In the knee of a welded box arm, the inner flange bends through about 90° and is pulled at every grip. The pull tries to draw the bend towards its centre and flatten it across its width. This part backs the flange from inside the box. Datum: the bend's centre.

- Flange: S355, 65 mm wide and 12 mm thick. Its face inside the box has a 66 mm radius, with straight runs on from both ends, one of them 1° off square.
- The box's side plates face each other 45 mm apart. Each has a 12 mm slot, 81 to 93 mm from the centre, through which this part can be reached.
- The box's outer corner is far enough away to set no limit.
- Load: about 200 kN of pull in the flange, repeated some 48,000 times.
- Stiffness must not end abruptly on the flange.
- 400 a year.

The pull draws the bend towards its centre with 200,000 / 60 = 3,300 N per mm of arc, or 51 MPa over the flange's width. Between side plates 45 mm apart, a bare 12 mm flange would see up to 51 x 45² / 8 / 24 = 540 MPa, past yield. It needs holding back over the whole width, so the rib is solid, fills the 45 mm and is welded to the flange.

Plate that thick is flame-cut, and S355 matches the flange for welding. The inner edge follows the flange at 66 mm radius. The rib is 28 mm high at the ends of the bend and about 30 mm in the middle, which puts metal behind the whole width of both slots.

Along each straight run it tapers over 70 mm down to 5 mm. The flange then takes up its load gradually, and the welds at the tips lie clear of the bend.

The side plates lie against the rib, which leaves no room for fillets along the flange. A square-edged rib could be welded only across its tips, and would leave the flange its 540 MPa. The inner edge is therefore bevelled at 45°, 15 mm deep from each side. The bevels end 81 mm from the bend's centre, where the slots begin. Their welds are ground flush for the side plates, and the tips are welded across and ground to a slope. The last 30 mm of each taper is lower than the bevels, so there the weld makes up the rib's edges. Over the 15 mm left unwelded in the middle, the flange sees only 51 x 15² / 8 / 24 = 60 MPa.

CAD program (build123d, mm):

```python
"""Knee rib. A solid crescent between the side plates: it shares the inner flange's pull round the bend, and keeps it from being pulled flat.

The origin is the box's outer top corner, x outward and y up. The bend's centre is KNEE_AT, at about (-193.1, -194).
The thickness runs from z = 0 to 45.
"""

from math import cos, radians, tan
from build123d import *

LEG_H = 1250
LEG_W, FLANGE_T = 65, 12
BEAM_H, BEAM_L = 140, 920
KNEE_W, LEAN = 140, 1
KNEE_R = 60
TAIL_R = 30
TAIL_SLOPE, TAIL_L = 30, 50
SIDE_T = 4
SIDE_INSET = 6  # the ledge for a fillet of 3 throat
RIB_H, RIB_RUN, RIB_TIP = 28, 70, 5
RIB_BEVEL = 15  # from each side, for the weld to the flange; it ends where the side plates' slots begin
RAIL_H = 100


def outline(*corners):
    """A polygon; a corner (x, y, r) is rounded."""
    with BuildSketch() as shape:
        Polygon(*[c[:2] for c in corners], align=None)
        for x, y, r in (c for c in corners if len(c) == 3):
            fillet(shape.vertices().sort_by_distance((x, y, 0))[0], r)
    return shape.sketch


UP = (0, 0, 1)


def leg_front(y, inset):
    """The x of the leg's leaning front at height y."""
    return -KNEE_W + inset / cos(radians(LEAN)) - (y + BEAM_H) * tan(radians(LEAN))


def inner_line(inset):
    """Corners of the leg's front from the rail round the knee to the tail, inset from its outer face."""
    foot, under, tail_r = RAIL_H - LEG_H + 0.1, inset - BEAM_H, TAIL_R + FLANGE_T / 2 - inset
    ramp = TAIL_L - BEAM_L + inset * tan(radians(TAIL_SLOPE / 2))
    return [(leg_front(foot, inset), foot), (leg_front(under, inset), under, KNEE_R - FLANGE_T / 2 + inset), (ramp, under, tail_r),
            (inset - BEAM_L, under + (ramp + BEAM_L - inset) * tan(radians(TAIL_SLOPE)), tail_r), (inset - BEAM_L, -FLANGE_T)]


KNEE_AT = Vector(leg_front(-BEAM_H - KNEE_R + FLANGE_T / 2, FLANGE_T / 2 - KNEE_R), -BEAM_H - KNEE_R + FLANGE_T / 2)  # the centre of the knee's bend
SOLE_W = LEG_W - 2 * (SIDE_INSET + SIDE_T)

on_beam = lambda along, up: (KNEE_AT.X - along, FLANGE_T + up - BEAM_H)
on_leg = lambda along, up: (leg_front(KNEE_AT.Y - along, FLANGE_T + up), KNEE_AT.Y - along)
seat = [on_beam(RIB_RUN, 0), inner_line(FLANGE_T)[1], on_leg(RIB_RUN, 0)]
bend = (*inner_line(FLANGE_T + RIB_H)[1][:2], KNEE_R + RIB_H)
back = [on_leg(RIB_RUN, RIB_H), bend, on_beam(RIB_RUN, RIB_H)]
with BuildPart() as rib:
    extrude(outline(*seat, *back), amount=SOLE_W, dir=UP)
    chamfer(rib.edges().filter_by(GeomType.CIRCLE).sort_by(SortBy.RADIUS)[:2], RIB_BEVEL)  # runs on along the straight edges
    for run in (on_beam, on_leg):  # the tapers, cut last, as their tips are lower than the bevel
        extrude(outline(run(0, RIB_H), run(RIB_RUN, RIB_H), run(RIB_RUN, RIB_TIP)), amount=SOLE_W, dir=UP, mode=Mode.SUBTRACT)

result = rib.part
```
